An industrial robot needs the link that carries its elbow on its shoulder, from one side only. The two axes are parallel and 870 mm apart, and both reducers end in one plane: a Ø245 output with eighteen M12 on a 216 mm circle at the shoulder, and a Ø190 output with eighteen M10 on radii of 50, 67 and 84 mm at the elbow. Each may stand 5 mm into the link, which must keep its grease in. With x forward and z towards the elbow from the shoulder axis, a Ø36 stop pin sits at (40, 206), facing inboard, and takes the shoulder's peak torque. A Ø10 dowel stands 10 mm out of each output, at (0, 108) and (2.9, 953.9), and a Ø10 gauge pin must pass through the link at (0, −153) and (106.5, 808.5) to set each axis's zero. Grease is filled and drained through the link, by Ø28 openings in the outputs at (0, −80), (2, 931) and (−54, 841). Harness brackets and an earth bolt need M6 threads 112 mm outboard of the plane, at (−34 and 86, 142 and 246), (−26, 490), (86, 490), (86, 592) and (76, 320). Peak torques are 7,840 N·m at the shoulder and 3,660 at the elbow; 500 a year.

The arm is a closed box between two discs, because a box resists both the lifting torque and the twist of a load hung on one side. It is about 100 mm wide and at least 203 deep, with 10 mm walls. The full 7,840 N·m stresses that section to about 30 N/mm², so stiffness counts more than strength, and ductile iron gives over twice that of aluminium in the same outline.

Sand casting over two cores suits 500 a year. The core holes in the inner wall lie near the middle of the beam's depth, where bending is small, and are bored to 55 mm for plugs. At the shoulder the screws pass through a solid ring of iron between two cored rooms, with 27 mm under their heads, so they clamp no hollow wall. The stop pin takes 7,840 / 0.21 = 37 kN, and gets a solid boss with a seat 44 mm deep. Both sides are then milled, with a 5 mm recess to centre each output.

The model, in build123d:

```python
"""Lower arm."""

import math
from bisect import bisect
from collections import namedtuple
from functools import cache
from itertools import accumulate
from build123d import *

LOWER_ARM = 870
STOCK = 3  # on cast faces that are machined
DRAFT = 2
LEAD = 0.5  # lead-in chamfer
SLOT_PLAY = 1  # a dowel beside a pilot or another dowel stands in a slot that points at it, so that their distance may scatter
THREAD_PITCH = {3: 0.5, 4: 0.7, 5: 0.8, 6: 1, 8: 1.25, 10: 1.5, 12: 1.75, 16: 2}
CLEARANCE = {3: 3.4, 4: 4.5, 5: 5.5, 6: 6.6, 8: 9, 10: 11, 12: 13.5, 16: 17.5}
COUNTERBORE = {4: 8, 5: 10, 6: 11, 8: 14.5, 10: 18, 12: 20}
DRILL_POINT = 140
Cut = namedtuple("Cut", "kind side size top floor spots lead centre", defaults=([(0, 0)], 0, (0, 0)))


def ring(radius, count, first=0, about=(0, 0)):
    return [polar(radius, first + 360 * k / count, about) for k in range(count)]


def polar(radius, angle, about=(0, 0)):
    return about[0] + radius * math.cos(math.radians(angle)), about[1] + radius * math.sin(math.radians(angle))


def shifted(spots, about):
    return [(about[0] + u, about[1] + v) for u, v in spots]


def screw_holes(side, d, top, seat, floor, spots):
    """Clearance holes for cap screws, counterbored or spot-faced down to seat."""
    return [Cut("spot", side, COUNTERBORE[d], top, seat, spots), Cut("drill", side, CLEARANCE[d], seat, floor, spots)]


def plug_holes(side, top, seat, floor, spots):
    """A grease way down to floor, with the seat and thread of its plug."""
    return [Cut("spot", side, 18, top, seat, spots), Cut("drill", side, 8.5, seat, floor, spots), Cut("tap", side, 10, seat, seat + math.copysign(13, floor - seat), spots)]


Reducer = namedtuple("Reducer", "length body flange front back output bore case_screw case_spots output_screw output_spots pin case_pin output_pin cranks", defaults=((),))
ELBOW_SCREWS = [polar(r, 28 + 120 * k + a) for k in range(3) for r, a in ((84, -28), (84, 0), (84, 28), (67, -17), (67, 17), (50, 0))]
SHOULDER_UNIT = Reducer(120, 284, 328, 35, 65, 245, 50, 12, ring(153, 16, 11.25), 12, ring(108, 18), 10, [(0, -153)], [(0, 108)], ring(80, 3, -90))
ELBOW_UNIT = Reducer(100, 224, 270, 23, 45, 190, 28, 10, ring(123, 12, 15), 10, ELBOW_SCREWS, 10, [polar(123, -30)], [polar(84, 88)], ring(61, 3, 88))
SPIGOT = 5  # how deep a link sits over a reducer's output
Stop = namedtuple("Stop", "pin seat out buffer head", defaults=(0, 0))  # the pin's diameter, how deep it sits and how far it stands out, the diameters of its ring and head
SHOULDER_STOP = Stop(36, 44, 36, 80, 70)
OUTPUT_Y = -160  # both main reducers carry the lower arm in this plane
ARM_PARTING, ARM_INNER, ARM_DISC_Y, ARM_WALL, BRACKET_Y = -188, -168, -195, 10, -272
ARM_PAD_Y, ARM_HUB_BACK = OUTPUT_Y + SPIGOT, OUTPUT_Y - 30
ARM_HUBS = ((0, 170), (LOWER_ARM, 121))
ARM_ROWS = [  # along, back, front, outer face, fullness
    (-138, -62, 62, -203, 3), (-100, -108, 108, -210, 3), (-30, -140, 138, -226, 3), (60, -152, 142, -252, 3.5), (140, -144, 133, -266, 4),
    (230, -116, 121, -268, 5), (330, -95, 117, -268, 5), (440, -82, 121, -268, 5), (540, -80, 127, -268, 5), (640, -81, 135, -262, 5),
    (720, -86, 143, -246, 4.5), (772, -94, 146, -224, 4), (802, -88, 118, -205, 3.5)]
ARM_LUGS = [[(-70, 672), (-104, 684), (-106, 706), (-70, 718)], [(-100, 176), (-146, 214), (-142, 238), (-100, 240)]]
CORE_HOLES, CORE_HOLE_D, CORE_PLUG = [(14, 290), (24, 600)], 50, (55, 8)
SCREW_WALL, HUB_CORE_HOLE, HUB_FLOOR_Y, BEAM_ROOM_Z = (91, 125), (0, 20), -176, 60  # the shoulder's screws pass through a ring of iron between two cored rooms
DISC_CROWN, DISC_CROWN_Y = (98, 110), ARM_DISC_Y - 3  # the raised middle of the elbow's disc
LOWER_PLATE_SCREWS, UPPER_PLATE_SCREWS = [(-34, 142), (-34, 246), (86, 142), (86, 246)], [(-26, 490), (86, 490), (86, 592)]
STOP_PIN, ARM_EARTH = (40, 206), (76, 320)
ARM_BOSSES, ELBOW = [*LOWER_PLATE_SCREWS, *UPPER_PLATE_SCREWS, ARM_EARTH], (0, LOWER_ARM)
ARM_PLUGS, HUB_PLUG, HUB_PLUG_Y = [polar(54, 88, ELBOW), polar(72, 208, ELBOW)], [(0, -84)], -208
ELBOW_SPOTS, ELBOW_ZERO = shifted(ELBOW_SCREWS, ELBOW), shifted(ELBOW_UNIT.case_pin, ELBOW)
ARM_CUTS = [
    *[Cut("face", "+Y", 2 * r + 6, ARM_PAD_Y + STOCK, ARM_PAD_Y, [(0, z)]) for z, r in ARM_HUBS],
    Cut("pocket", "+Y", 64, ARM_PAD_Y + STOCK, ARM_PAD_Y, ELBOW_ZERO),
    Cut("pocket", "+Y", SHOULDER_STOP.buffer, ARM_PAD_Y + STOCK, ARM_PAD_Y, [STOP_PIN]),
    Cut("bore", "+Y", SHOULDER_UNIT.output, ARM_PAD_Y, OUTPUT_Y, lead=1),
    Cut("bore", "+Y", ELBOW_UNIT.output, ARM_PAD_Y, OUTPUT_Y, [ELBOW], 1),
    Cut("bore", "+Y", SHOULDER_STOP.pin, ARM_PAD_Y, ARM_PAD_Y - SHOULDER_STOP.seat, [STOP_PIN], LEAD),
    Cut("bore", "+Y", CORE_PLUG[0], ARM_INNER + 1, ARM_INNER - ARM_WALL - 2, CORE_HOLES),
    Cut("bore", "+Y", CORE_PLUG[0], HUB_FLOOR_Y + 1, ARM_HUB_BACK - 2, [HUB_CORE_HOLE]),
    Cut("slot", "+Y", SHOULDER_UNIT.pin, OUTPUT_Y, OUTPUT_Y - 11, SHOULDER_UNIT.output_pin),
    Cut("drill", "+Y", ELBOW_UNIT.pin - 0.5, OUTPUT_Y, DISC_CROWN_Y - 2, shifted(ELBOW_UNIT.output_pin, ELBOW)),
    Cut("slot", "+Y", ELBOW_UNIT.pin, OUTPUT_Y, OUTPUT_Y - 11, shifted(ELBOW_UNIT.output_pin, ELBOW), centre=ELBOW),
    Cut("ream", "+Y", ELBOW_UNIT.pin, ARM_PAD_Y, DISC_CROWN_Y - 2, SHOULDER_UNIT.case_pin + ELBOW_ZERO),
    Cut("pocket", "-Y", 38, BRACKET_Y - STOCK, BRACKET_Y, ARM_BOSSES),
    *screw_holes("-Y", 12, -266, OUTPUT_Y - 27, OUTPUT_Y + 1, SHOULDER_UNIT.output_spots),
    *screw_holes("-Y", 10, -222, OUTPUT_Y - 24, OUTPUT_Y + 1, ELBOW_SPOTS),
    Cut("tap", "-Y", 6, BRACKET_Y, BRACKET_Y + 29, ARM_BOSSES),
    *plug_holes("-Y", DISC_CROWN_Y - 1, ARM_DISC_Y + 1, OUTPUT_Y + 1, ARM_PLUGS),
    *plug_holes("-Y", HUB_PLUG_Y - 8, HUB_PLUG_Y, OUTPUT_Y + 1, HUB_PLUG),
]


def section(x, y0, y1, z0, z1, n, mid, slope, side):
    """The outline across X at x: y0 to y1 wide at height mid, z0 to z1 high. n: 2 an ellipse, 3 full, 6 nearly square; (above, below) if they differ. Both halves lean in from mid by slope, the draft."""
    y, half, edges = (y0 + y1) / 2, (y1 - y0) / 2, []
    for high, power in zip((z1 - mid, z0 - mid), n if isinstance(n, tuple) else (n, n)):
        if abs(high) < 1e-6:
            edges.append(Edge.make_line((x, y1, mid), (x, y0, mid)))
            continue
        lean = min(slope * abs(high), 0.6 * half)
        turns = [k * math.pi / 400 for k in range(401)]
        rise = [abs(math.sin(t)) ** (2 / power) if 0 < k < 400 else 0 for k, t in enumerate(turns)]
        fine = [Vector(x, y + (half - lean * r) * math.copysign(abs(math.cos(t)) ** (2 / power), math.cos(t)), mid + high * r) for t, r in zip(turns, rise)]
        run = [0, *accumulate((b - a).length for a, b in zip(fine, fine[1:]))]
        spots = [(bisect(run, s := run[-1] * k / 12) - 1, s) for k in range(1, 12)]
        points = [fine[0], *(fine[i] + (fine[i + 1] - fine[i]) * ((s - run[i]) / (run[i + 1] - run[i])) for i, s in spots), fine[-1]]
        ways = [Vector(0, -lean, way * high).normalized() * (run[-1] / 12) for way in (1, -1)]
        edges.append(Edge.make_spline(points, ways, parameters=list(range(13)), scale=False))
    return Wire([edges[side < 0], Edge.make_line((x, y0, mid), (x, y1, mid))] if side else edges)


def rounded(s, depth, how):
    """Rows that close the end s over depth: a "dome", a barrel about "y" or "z" (which narrows at its tip, for draft), or "flat" with an edge of that radius."""
    x, y0, y1, z0, z1, n, mid = s
    y, out = (y0 + y1) / 2, []
    for f in (0.12, 0.2, 0.3, 0.4, 0.5, 0.6, 0.7, 0.8, 0.87, 0.93, 0.97, 0.99, 1):
        fy, fz = {"dome": (f, f), "y": (1, f), "z": (f, 1 - (1 - f) ** 4 * 1.3), "flat": (1, 1)}[how]
        edge = abs(depth) * (1 - f) * (how == "flat")
        out.append((x + depth * (1 - math.sqrt(1 - f * f)), y + (y0 - y) * fy + edge, y + (y1 - y) * fy - edge, mid + (z0 - mid) * fz + edge, mid + (z1 - mid) * fz - edge, n, mid))
    return out


def even(rows):
    """Rows at even steps, on curves that pass through the given ones and never overshoot them: a loft through uneven sections bulges."""
    flat = [(*r[:5], *(r[5] if isinstance(r[5], tuple) else (r[5], r[5])), r[6]) for r in rows]
    steps = [math.hypot(b[0] - a[0], max(abs(v - u) for u, v in zip(a[1:5], b[1:5]))) for a, b in zip(flat, flat[1:])]
    rates = [[(v - u) / h for u, v in zip(a, b)] for a, b, h in zip(flat, flat[1:], steps)]
    slopes = [rates[0], *([2 * p * q / (p + q) if p * q > 0 else 0 for p, q in zip(a, b)] for a, b in zip(rates, rates[1:])), rates[-1]]
    out, count = [], min(max(round(sum(steps) / 15), 20), 40)
    for i in range(count):
        s, k = i * sum(steps) / (count - 1), 0
        while k < len(steps) - 1 and s > steps[k]:
            s, k = s - steps[k], k + 1
        t, h = s / steps[k], steps[k]
        r = [(1 + 2 * t) * (1 - t) ** 2 * a + t * (1 - t) ** 2 * h * p + t * t * (3 - 2 * t) * b + t * t * (t - 1) * h * q for a, b, p, q in zip(flat[k], flat[k + 1], slopes[k], slopes[k + 1])]
        out.append((*r[:5], (r[5], r[6]), r[7]))
    return out


def laid(rows, wall, start, end, past):
    rows = [(*r[:5], r[5] if len(r) > 5 else 2.5, r[6] if len(r) > 6 else (r[3] + r[4]) / 2) for r in rows]
    if wall:
        slope = lambda k, i: (rows[min(k + 1, len(rows) - 1)][i] - rows[max(k - 1, 0)][i]) / (rows[min(k + 1, len(rows) - 1)][0] - rows[max(k - 1, 0)][0])
        rows = [(r[0], *(r[i] + wall * math.hypot(1, slope(k, i)) * (1 if i % 2 else -1) for i in range(1, 5)), *r[5:]) for k, r in enumerate(rows)]
    for way, how in ((1, start), (-1, end)):
        first, rest = (rows[0], rows[1:]) if way > 0 else (rows[-1], rows[-2::-1])
        first = (first[0] + way * (wall if how else -past * bool(wall)), *first[1:])
        rows = ((rounded(first, way * max(how[0] - wall, 1), how[1]) if how else [first]) + rest)[::way]
    return even(rows)


def body(rows, wall=0.0, start=None, end=None, side=0, past=1.0, draft=1.5, at=Plane.XY):
    """A smooth solid along X through rows (x, y0, y1, z0, z1, n, mid); n and mid may be left off; mid = z0 (a flat bottom) is for solid bodies with square or dome ends only.
    start, end: (depth, "dome", "y", "z" or "flat") closes that end inside the first or last x, round or with an edge radius, and the next row lies further in than depth; None cuts it square and leaves it open.
    With wall: the room inside, which runs past an open end. side: 1 or -1 gives only what lies above or below mid; a room then reaches 1 past it, so that a half shell is the one less the other. at: where X, Y and Z lie."""
    rows = [(*r[:6], r[6] - side * bool(wall)) for r in laid(rows, wall, start, end, past)]
    near = [(rows[max(k - 1, 0)], rows[min(k + 1, len(rows) - 1)]) for k in range(len(rows))]
    steep = [min(math.hypot(1, max(abs(b[1] - a[1]), abs(b[2] - a[2])) / (b[0] - a[0])), 4) for a, b in near]
    return Solid.make_loft([at * section(*r, math.tan(math.radians(draft)) * s, side) for r, s in zip(rows, steep)])


def facing(side, level, spot=(0, 0)):
    """The place at a spot and level whose z looks out toward side."""
    way, (u, v) = (1 if side[0] == "+" else -1), spot
    origin, x, z = {"X": ((level, u, v), (0, 1, 0), (way, 0, 0)), "Y": ((u, level, v), (1, 0, 0), (0, way, 0)), "Z": ((u, v, level), (1, 0, 0), (0, 0, way))}[side[1]]
    return Location(Plane(origin, x, z))


def spun(outline, radius=0):
    """A solid of revolution about z from a closed outline (r, z), its corners off the axis rounded."""
    with BuildPart() as solid:
        with BuildSketch(Plane.XZ) as profile:
            add(Face(Wire.make_polygon(outline)))
            if radius:
                fillet([v for v in profile.vertices() if v.X > 0.01], radius)
        revolve(axis=Axis.Z)
    return solid.part


def solid_of(outline, radius=0):
    return spun([(0, outline[0][1]), *outline, (0, outline[-1][1])], radius)


def shape_of(outline, radius=0):
    with BuildSketch() as flat:
        add(Face(Wire.make_polygon(outline)))
        if radius:
            fillet(flat.vertices(), radius)
    face = flat.sketch.face()
    return face if face.normal_at().Z > 0 else -face


def drafted(plane, face, high, edge=0, draft=DRAFT):
    """A face drawn up from a plane with draft, its far edge rounded."""
    with BuildPart() as boss:
        extrude(plane * face, high, taper=draft)
        if edge:
            fillet(boss.faces().sort_by(Axis(plane.origin, plane.z_dir))[-1 if high > 0 else 0].edges(), edge)
    return boss.part


def cutter(cut):
    """What one feature takes away, from z = 0 down."""
    deep, size = abs(cut.top - cut.floor), cut.size
    point = lambda d, z: [(d / 2, -z), (0, -z - d / 2 / math.tan(math.radians(DRILL_POINT / 2)))]
    if cut.kind in ("back", "recess", "spigot", "gland"):
        lead = [(size[0] / 2, -cut.lead)] if cut.lead else []
        return spun([(size[0] / 2 - cut.lead, 0), (size[1] / 2, 0), (size[1] / 2, -deep), (size[0] / 2, -deep), *lead])
    if isinstance(size, tuple):
        with BuildPart() as prism:
            with BuildSketch():
                if cut.kind in ("keyseat", "wall", "groove"):
                    SlotOverall(size[1], size[0], rotation=90)
                else:
                    RectangleRounded(*size, 10)
            extrude(amount=-deep)
        return prism.part
    if cut.kind == "tap":
        core = size - THREAD_PITCH[size]
        return spun([(0, 0), (size / 2, 0), (size / 2, -deep), (core / 2, -deep), *point(core, deep + 2 * THREAD_PITCH[size])])
    if cut.kind == "ream":
        return spun([(0, 0), (size / 2, 0), (size / 2, -deep), (size / 2 - 0.1, -deep), *point(size - 0.2, deep + 1)])
    if cut.kind == "slot":
        x, y, _ = (facing(cut.side, 0, *cut.spots).inverse() * facing(cut.side, 0, cut.centre)).position
        with BuildPart() as slot:
            with BuildSketch():
                SlotCenterToCenter(SLOT_PLAY, size, rotation=math.degrees(math.atan2(y, x)))
            extrude(amount=-deep)
            add(spun([(0, 0), (size / 2 - 0.1, 0), *point(size - 0.2, deep + 1)]))
        return slot.part
    if cut.kind == "drill":
        return spun([(0, 0), (size / 2, 0), *point(size, deep)])
    if cut.kind == "sink":
        return spun([(0, 0), (size / 2, 0), (0, -size / 2)])
    return solid_of([(size / 2 + cut.lead, 0), *([(size / 2, -cut.lead)] if cut.lead else []), (size / 2, -deep)])


def machine(cuts):
    """Cuts the features from the piece that is being built."""
    for side in dict.fromkeys(cut.side for cut in cuts):
        add([facing(side, cut.top, spot) * tool for cut in cuts if cut.side == side for tool in [cutter(cut)] for spot in cut.spots], mode=Mode.SUBTRACT)


def machined(blank, cuts, room=None):
    with BuildPart() as piece:
        add(blank)
        if room:
            add(room, mode=Mode.SUBTRACT)
        machine(cuts)
    return piece.part


ARM_PLANE = Plane((0, 0, 0), (0, 0, 1), (0, 1, 0))
ARM_SECTIONS = [(z, back, front, outer, ARM_INNER, (6, full), ARM_PARTING) for z, back, front, outer, full in ARM_ROWS]


@cache
def arm_room():
    with BuildPart() as room:
        hub = [(*row[:4], ARM_HUB_BACK + ARM_WALL, row[5], ARM_HUB_BACK - 8) for row in [(-74, -123, 122, -218, 0, (6, 3)), *ARM_SECTIONS[2:5]]]
        add(body(hub + ARM_SECTIONS[5:-1], ARM_WALL, (14, "flat"), (16, "flat"), at=ARM_PLANE))
        add([facing("+Y", 0, spot) * solid_of([(CORE_HOLE_D / 2, ARM_PARTING), (CORE_HOLE_D / 2 - 2, ARM_INNER + 40)]) for spot in CORE_HOLES])
        add(facing("+Y", 0, HUB_CORE_HOLE) * solid_of([(CORE_HOLE_D / 2, ARM_HUB_BACK - 8), (CORE_HOLE_D / 2 - 2, ARM_INNER + 40)]))
        add(facing("+Y", BRACKET_Y) * make_ring(2 * SCREW_WALL[0], 2 * SCREW_WALL[1], ARM_INNER - BRACKET_Y), mode=Mode.SUBTRACT)
        add([block(about(80, way * (SCREW_WALL[0] + 45)), (BRACKET_Y, ARM_INNER), (-100, BEAM_ROOM_Z)) for way in (1, -1)], mode=Mode.SUBTRACT)
        add(facing("+Y", 0, STOP_PIN) * solid_of([(29, ARM_PAD_Y - SHOULDER_STOP.seat - ARM_WALL), (36, ARM_INNER)]), mode=Mode.SUBTRACT)
    return room.part


@cache
def arm_body():
    parting = Plane.XZ.offset(-ARM_PARTING)
    with BuildPart() as arm:
        add(body(ARM_SECTIONS, 0, (8, "flat"), (8, "flat"), at=ARM_PLANE))
        for z, r in ARM_HUBS:
            add(facing("+Y", 0, (0, z)) * solid_of([(r - 7, ARM_DISC_Y), (r, ARM_PARTING - 2), (r - 1.5, ARM_PAD_Y + STOCK)], 5))
        add(facing("+Y", 0, ELBOW) * solid_of([(DISC_CROWN[0], DISC_CROWN_Y), (DISC_CROWN[1], ARM_DISC_Y + 2)]))
        for lug in ARM_LUGS:
            add([drafted(parting, shape_of(lug, 8), high, 4) for high in (44, -16)])
        add([facing("+Y", 0, spot) * solid_of([(12, BRACKET_Y - STOCK), (19, -232)]) for spot in ARM_BOSSES])
        add(facing("+Y", 0, STOP_PIN) * solid_of([(38, ARM_INNER - 6), (34, ARM_PAD_Y + STOCK)]))
        add(facing("+Y", 0, *ELBOW_ZERO) * solid_of([(13, ARM_DISC_Y + 1), (15, ARM_PARTING), (13, ARM_PAD_Y + STOCK - 1)]))
        add(facing("+Y", 0, (0, 6)) * solid_of([(74, HUB_FLOOR_Y), (84, ARM_PAD_Y + 16)], 8), mode=Mode.SUBTRACT)
        add(facing("+Y", 0, (0, LOWER_ARM)) * solid_of([(34, DISC_CROWN_Y + 12), (42, ARM_PAD_Y + 16)], 6), mode=Mode.SUBTRACT)
    return arm.part


@cache
def make_lower_arm():
    return machined(arm_body(), ARM_CUTS, arm_room())


def block(x, y, z):
    with BuildPart() as bar:
        with Locations((x[0], y[0], z[0])):
            Box(x[1] - x[0], y[1] - y[0], z[1] - z[0], align=Align.MIN)
    return bar.part


def about(size, middle=0):
    return middle - size / 2, middle + size / 2


@cache
def make_ring(bore, outside, width):
    return spun([(bore / 2, 0), (outside / 2, 0), (outside / 2, width), (bore / 2, width)])


result = make_lower_arm()
```
